- Hangs a small stepper under the posts of a plastic housing and keeps its shaft upright.
- Datum: the shaft's axis, at the stepper's mounting face, Z up.
- Stepper, below: a 22 mm pilot 2 mm high; four M3 threads on a 26 mm square, 4.5 mm deep; M3 × 6 button screws.
- Housing: four posts with M3 inserts at (±54.5, ±14), ends at Z 2.28. Insert places scatter with the print. The side walls are 120 mm apart inside.
- Above: a magnet rotor turns with its underside at Z 6.5; a small magnet stands 2 mm out of it at 36 mm radius.
- A circuit board begins at Y 23.
- Load: about 0.3 kg hanging, and 18 mN m.
- Dry, indoors, 20 a year.

With magnets turning a few millimetres above, a steel plate would be pulled at. Aluminium is not, and for a flat part with nine holes laser cutting needs no tool.

The posts' ends set the thickness at 2.28 mm. The 2 mm pilot then stays below the upper face, and an M3 × 6 screw reaches 3.7 mm into the stepper's 4.5 mm threads. Its 1.65 mm head still leaves room under the turning magnets.

The pilot's hole is 22.3 mm, close enough to centre the shaft. The stepper's screw holes are 3.4 mm. Those at the posts are 3.8 mm, because the melted-in inserts scatter.

The plate is 118.8 mm long, 0.6 mm clear of each wall, and 38 mm wide. That covers the stepper and both rows of posts, and ends 4 mm before the board.

The part in CadQuery (millimetres):

```python
"""Motor plate."""

import cadquery as cq

FLANGE_X = 54.5
M3_CLEAR = 3.4
M3_LOOSE = 3.8  # over the inserts, whose places scatter with the print
MOTOR_PITCH = 26
STAGE_W = 124
WALL = 2
PLATE_T, PLATE_PLAY, PLATE_CORNER_R = 2.28, 0.6, 2
MOTOR_POST_Y = 14
MOTOR_PLATE_W = 38
PILOT_HOLE_D = 22.3


def corners(x, y):
    """The four places at plus and minus x and y."""
    return [(i * x, j * y) for i in (-1, 1) for j in (-1, 1)]


MOTOR_POSTS = corners(FLANGE_X, MOTOR_POST_Y)
MOTOR_SCREWS = corners(MOTOR_PITCH / 2, MOTOR_PITCH / 2)
BOTTOM_PLATE_W = STAGE_W - 2 * (WALL + PLATE_PLAY)
MOTOR_PLATE_L = BOTTOM_PLATE_W

plate = (
    cq.Workplane("XY")
    .box(MOTOR_PLATE_L, MOTOR_PLATE_W, PLATE_T, centered=(True, True, False))
    .edges("|Z")
    .fillet(PLATE_CORNER_R)
    .faces(">Z")
    .workplane(origin=(0, 0, 0))
    .hole(PILOT_HOLE_D)
    .pushPoints(MOTOR_SCREWS)
    .hole(M3_CLEAR)
    .pushPoints(MOTOR_POSTS)
    .hole(M3_LOOSE)
)

result = plate
```
